- Job: a hand switches a 415 V breaker with it and reads ON, OFF or tripped from its position. It also helps close its own slot against fingers; the metal behind is live.
- Datum: the swing axis; heights are measured outward from it. It swings 20.5° each way from straight out.
- It drives a steel yoke with a flat top 13 x 28.2 mm at height 36.5. A loose pin, 2.5 x 24 mm, lies across that top, with spring hooks over it up to 40.5.
- Keep a centre lane 6 mm wide free below 38 for moving levers.
- A shutter slides over it at radius 42.2, by 10.8° each way, with a window 21.5 x 13.8 mm. It is 1.5 mm thick and the front cover backs it at radius 43.9, so the two keep the handle on its yoke.
- Front opening: 14 mm wide, outer face at 45.2. Nothing may pass 66.5.
- Below 32.5 the case opens 18.2 wide, or 33.2 within 21 of centre, down to 25.5.
- Hand force: 80 N at the tip.
- Yearly need: 100,000.

A hand may push with 80 N on a part that sits directly on live steel, so the handle must be tough and insulating. I injection mould it in flame-retardant polycarbonate.

The grip is 13 mm wide and tapers from 6.1 to 5.5 mm thick, with its tip at 56.8. It is cored from below to keep its walls near 2 mm, and 2 mm stays closed at the tip. Bending where it leaves the skirt is 80 N x 14.8 mm / 77 mm³ = 15 MPa, which is low for polycarbonate.

A curved skirt of 42 mm radius, 1.5 mm thick and 40 mm long, closes the shutter's window from behind. At the ends of travel it still reaches about 2.5 mm past the window's edge. Two ribs stiffen it against a finger.

The socket takes 3.5 mm of the yoke with 0.1 to 0.2 mm of play a side. A pocket 24.6 mm long above it keeps the loose pin from sliding out. A notch leaves the centre lane free.

CAD program (FreeCAD, mm):

```python
"""Handle."""

import math

import FreeCAD as App
import Part
from FreeCAD import Vector

WIDTH = 75
DEPTH = 80.3
GRIP_ROOT = 6.1
GRIP_TIP = 5.5
GRIP_W = 13
DRAFT = 0.5
WALL = 2
PLAY = 0.2
PIN_PLAY = 0.1
SIDES = (-1, 1)
YOKE = Vector(-1.7, 23.5, 0)
STEEL = 1.2
FRAME_Y = 11.5
YOKE_TOP = 36.5
YOKE_X = 6.5
YOKE_Y = FRAME_Y + 2 * STEEL + PLAY  # half the width of the yoke's top
SKIRT_R, SKIRT_T, SKIRT_W, SKIRT_L, SOCKET = 42, 1.5, 17.4, 40, 3.5
SKIRT_RIB_X = 18
SKIRT_RIB_Y = (4, 5.5)
SPRING_Y = 7.2
HANGER = (2.5, 24)
MAIN_COIL = (7.6, 1.5)
GRIP = [(GRIP_ROOT / 2, SKIRT_R - SKIRT_T), (GRIP_TIP / 2, DEPTH - YOKE.y)]


def oblong(x, y, z, radius=0):
    """Outline of a rectangle from (-x, -y) to (x, y) at a height, with rounded corners."""
    corners = [(1, 1), (-1, 1), (-1, -1), (1, -1)]
    if not radius:
        points = [Vector(i * x, j * y, z) for i, j in corners]
        return Part.makePolygon(points + points[:1])
    arcs = [
        Part.makeCircle(radius, Vector(i * (x - radius), j * (y - radius), z), Vector(0, 0, 1), 90 * k, 90 * k + 90)
        for k, (i, j) in enumerate(corners)
    ]
    edges = []
    for arc, following in zip(arcs, arcs[1:] + arcs[:1]):
        edges += [arc, Part.makeLine(arc.Vertexes[-1].Point, following.Vertexes[0].Point)]
    return Part.Wire(edges)


def block(x, width, zs, radius=0):
    """A rib or pocket from -x to x; it narrows by the draft from the first height to the second."""
    inset = abs(zs[1] - zs[0]) * math.tan(math.radians(DRAFT))
    start = oblong(x, width / 2, zs[0], radius)
    end = oblong(x - inset, width / 2 - inset, zs[1], radius - inset if radius else 0)
    return Part.makeLoft([start, end], True, True)


def drum(radius, width):
    """A cylinder along the y axis, centred on the origin."""
    return Part.makeCylinder(radius, width, Vector(0, 0, -width / 2)).rotated(Vector(0, 0, 0), Vector(1, 0, 0), 90)


def arch(radius, thickness, length, width=SKIRT_W):
    """The crown of a drum about the yoke's pivot."""
    ring = drum(radius, WIDTH).cut(drum(radius - thickness, WIDTH))
    return ring.common(Part.makeBox(length, width, DEPTH, Vector(-length / 2, -width / 2, 0)))


handle = block(YOKE_X + 1.8, 2 * YOKE_Y + 2.8, (SKIRT_R + 1, YOKE_TOP - SOCKET), radius=1)
rib = block(SKIRT_RIB_X, SKIRT_RIB_Y[1] - SKIRT_RIB_Y[0], (SKIRT_R + 1, YOKE_TOP))
handle = handle.multiFuse([rib.translated(Vector(0, j * sum(SKIRT_RIB_Y) / 2, 0)) for j in SIDES])
handle = handle.common(drum(SKIRT_R, WIDTH))
handle = handle.fuse(arch(SKIRT_R, SKIRT_T, SKIRT_L)).removeSplitter()

grip = Part.makeLoft([oblong(x, width / 2, z) for (x, z), width in zip(GRIP, (GRIP_W, GRIP_W - 0.6))], True, True)
handle = handle.fuse(grip).removeSplitter()
handle = handle.makeFillet(1, [e for e in handle.Edges if e.CenterOfMass.z > SKIRT_R + 2])

# the root of the grip
root = [
    e
    for e in handle.Edges
    if abs(e.CenterOfMass.x) < GRIP_ROOT / 2
    and abs(e.CenterOfMass.y) < GRIP_W / 2
    and abs(e.CenterOfMass.z - SKIRT_R) < 1
]
handle = handle.makeFillet(0.4, root)

pockets = [
    block(YOKE_X + PIN_PLAY, 2 * (YOKE_Y + PLAY), (YOKE_TOP - SOCKET, YOKE_TOP)),  # the yoke's socket
    block(YOKE_X + 3, 6, (YOKE_TOP - SOCKET, YOKE_TOP + 1.5)),  # the centre lane for the moving levers
    block(YOKE_X - 1.5, HANGER[1] + 0.6, (YOKE_TOP, YOKE_TOP + HANGER[0] + 1.2), radius=0.5),  # keeps the hanger pin
    block(1.1, GRIP_W - 4.6, (YOKE_TOP, GRIP[1][1] - WALL), radius=0.5),
]
for j in SIDES:  # room for the springs' hooks
    hook = drum(MAIN_COIL[0] / 2 + PLAY, WALL + 0.4)
    pockets.append(hook.translated(Vector(0, j * SPRING_Y, YOKE_TOP + PLAY)))
for pocket in pockets:
    handle = handle.cut(pocket)

result = handle.removeSplitter()
Part.show(result)
```
